A combat robot's body stands inside a welded ring. This piece is the ring's right side. Positions are from its middle.

- The front and rear pieces are 25.4 mm square steel tube with 1.5 mm walls. They meet it at square corners; the ring is 355.8 mm long outside.
- Two 19.05 mm round steel arms cross it level at mid-height, 128 mm ahead and 116.5 mm behind, and are welded in.
- A base plate lies under it, with M5 threads on its centre line 81.95 and 5.75 mm ahead and 70.45 mm behind. The cap screws go in from above; their heads are 8.5 mm across.
- A body wall stands 1 mm inside it.
- A 250 N push, up or down, acts on an arm 181 mm outside it.
- The robot is close to its weight limit.
- One is needed a year.

The piece has to weld to 25.4 mm steel tube, so it is the same tube in S235, sawn to 45° mitres: 355.8 mm on the outer face and 305 mm on the inner. The holes are drilled in a jig.

Each arm gets a 19.2 mm hole through both side walls. The push makes 250 N × 181 mm = 45 N m, which the two walls share as a couple of about 1,900 N. An arm welded only to the outer wall would bend that one 1.5 mm face.

At the three base screws the lower wall has a 5.5 mm hole and the upper a 9 mm hole. The head drops through and clamps the lower wall alone, so tightening can't crush the tube, and nothing stands proud.

The remaining 9 mm holes, on a 25.4 mm pitch, save about 25 g. The upright and level rows are half a pitch apart, so they never share a section. An upright hole does overlap each arm's socket, so that is where to look after a proof load.

The model, in CadQuery:

```python
"""Right rail."""

import math
import cadquery as cq

SHELL_W = 330
SHELL_L = 305
EDGE_BREAK = 0.3  # chamfer on the cut edges of shell and rails that a hand meets
TUBE, TUBE_WALL, TUBE_CORNER = 25.4, 1.5, 2.5
PERF, PERF_PITCH = 9, 25.4
ROD_SOCKET = 19.2
ROD_X, FRONT_SPIKE_Y = 130, -128
SHELL_GAP = 1
CLEAR = {3: 3.4, 4: 4.5, 5: 5.5, 6: 6.6}
FRAME_W, FRAME_L = SHELL_W + 2 * (SHELL_GAP + TUBE), SHELL_L + 2 * TUBE
REAR_SPIKE_Y = (FRAME_L - FRAME_W) / 2 + ROD_X  # 61.4 mm from the ring's rear end, as ROD_X is from its side
SPIKE_MID = (FRONT_SPIKE_Y + REAR_SPIKE_Y) / 2
BASE_SCREW_YS = [SPIKE_MID + k * PERF_PITCH for k in (-3, 0, 3)]


def square_tube(long_side, upright_holes, level_holes):
    """Perforated tube along X, mitred at both ends, its long face toward +Y. Holes: (x, diameter)."""
    bore = TUBE - 2 * TUBE_WALL
    inside = cq.Workplane().box(long_side, bore, bore).edges("|X").fillet(TUBE_CORNER - TUBE_WALL)
    mitre = (
        cq.Workplane()
        .polyline([
            (-long_side / 2, TUBE / 2),
            (long_side / 2, TUBE / 2),
            (long_side / 2 - TUBE, -TUBE / 2),
            (-long_side / 2 + TUBE, -TUBE / 2),
        ])
        .close()
        .extrude(TUBE, both=True)
    )
    tube = cq.Workplane().box(long_side, TUBE, TUBE).edges("|X").fillet(TUBE_CORNER).cut(inside).intersect(mitre)
    for plane, holes in (("XY", upright_holes), ("XZ", level_holes)):
        for x, d in holes:
            tube = tube.cut(cq.Workplane(plane).center(x, 0).circle(d / 2).extrude(TUBE, both=True))
    return tube


def side_rail_holes():
    """X runs to the rear here; the mirror at the end turns it to the front in the finished rail."""
    row = [SPIKE_MID + k * PERF_PITCH for k in range(-5, 7)]
    upright = [(y, PERF) for y in row if y not in BASE_SCREW_YS]
    return upright, [(SPIKE_MID + (k + 0.5) * PERF_PITCH, PERF) for k in range(-4, 4)] + [(y, ROD_SOCKET) for y in (FRONT_SPIKE_Y, REAR_SPIKE_Y)]


SIDE_FIXINGS = [(y, CLEAR[5], PERF) for y in BASE_SCREW_YS]


def is_mouth(edge):
    center = edge.Center()
    return math.isclose(edge.radius(), PERF / 2, abs_tol=1e-4) and math.isclose(
        math.hypot(center.y, center.z), TUBE / 2, abs_tol=1e-4
    )


def rail(length, holes, fixings):
    part = square_tube(length, *holes)
    for x, lower, upper in fixings:
        part = part.cut(cq.Workplane().center(x, 0).circle(lower / 2).extrude(-TUBE))
        part = part.cut(cq.Workplane().center(x, 0).circle(upper / 2).extrude(TUBE))
    return part.edges("%CIRCLE").filter(is_mouth).chamfer(EDGE_BREAK)


def make_left_rail():
    return rail(FRAME_L, side_rail_holes(), SIDE_FIXINGS)


result = make_left_rail().mirror("YZ")
```
